- Clamps a brass water manifold to a bracket; two per machine, 2,000 a year.
- Datum: the manifold's axis, horizontal.
- It goes over a round socket, 35 mm across, of which 13 mm of length is free.
- The bracket's top face is 18 mm below the axis. It is 3 mm thick, with 23 mm of free height underneath. Holes can be placed to suit.
- Held from below by M6 locking nuts, 7 mm high.
- The manifold weighs 3.5 kg; road shocks reach 0.5 g, and users turn valve levers on it.
- Wet, outdoors.

At 0.5 g the manifold pushes with only 17 N, so the rod's size follows from the nuts and the space: 6 mm steel takes the M6 nuts and fits the 13 mm of free socket.

The inside of the bow has a radius of 17.5 mm, the same as the socket, so it bears all round the top half. That puts the legs 41 mm apart on centres.

The legs reach 32 mm below the axis. Of that, 18 mm goes to the bracket and 3 mm through it, which leaves 11 mm: 7 mm for the nut and 4 mm beyond, so the locking insert is fully engaged. The ends stay 12 mm clear of what is under the bracket.

The rod is threaded while straight, then bent, then zinc plated against rust.

The model, in FreeCAD:

```python
"""U-bolt."""

import FreeCAD as App
import Part
from FreeCAD import Vector

PIPE_BODY = 35  # body diameter for 3/4 pipe
U_BOLT_D = 6
U_BOLT_LEG = 32
U_BOLT_R = (PIPE_BODY + U_BOLT_D) / 2

leg_1 = Part.makeCylinder(U_BOLT_D / 2, U_BOLT_LEG, Vector(0, -U_BOLT_R, -U_BOLT_LEG))
leg_2 = Part.makeCylinder(U_BOLT_D / 2, U_BOLT_LEG, Vector(0, U_BOLT_R, -U_BOLT_LEG))

section = Part.Face(Part.Wire(Part.makeCircle(U_BOLT_D / 2, Vector(0, U_BOLT_R, 0))))
bend = section.revolve(Vector(0, 0, 0), Vector(1, 0, 0), 180)

result = bend.multiFuse([leg_1, leg_2]).removeSplitter()
Part.show(result)
```
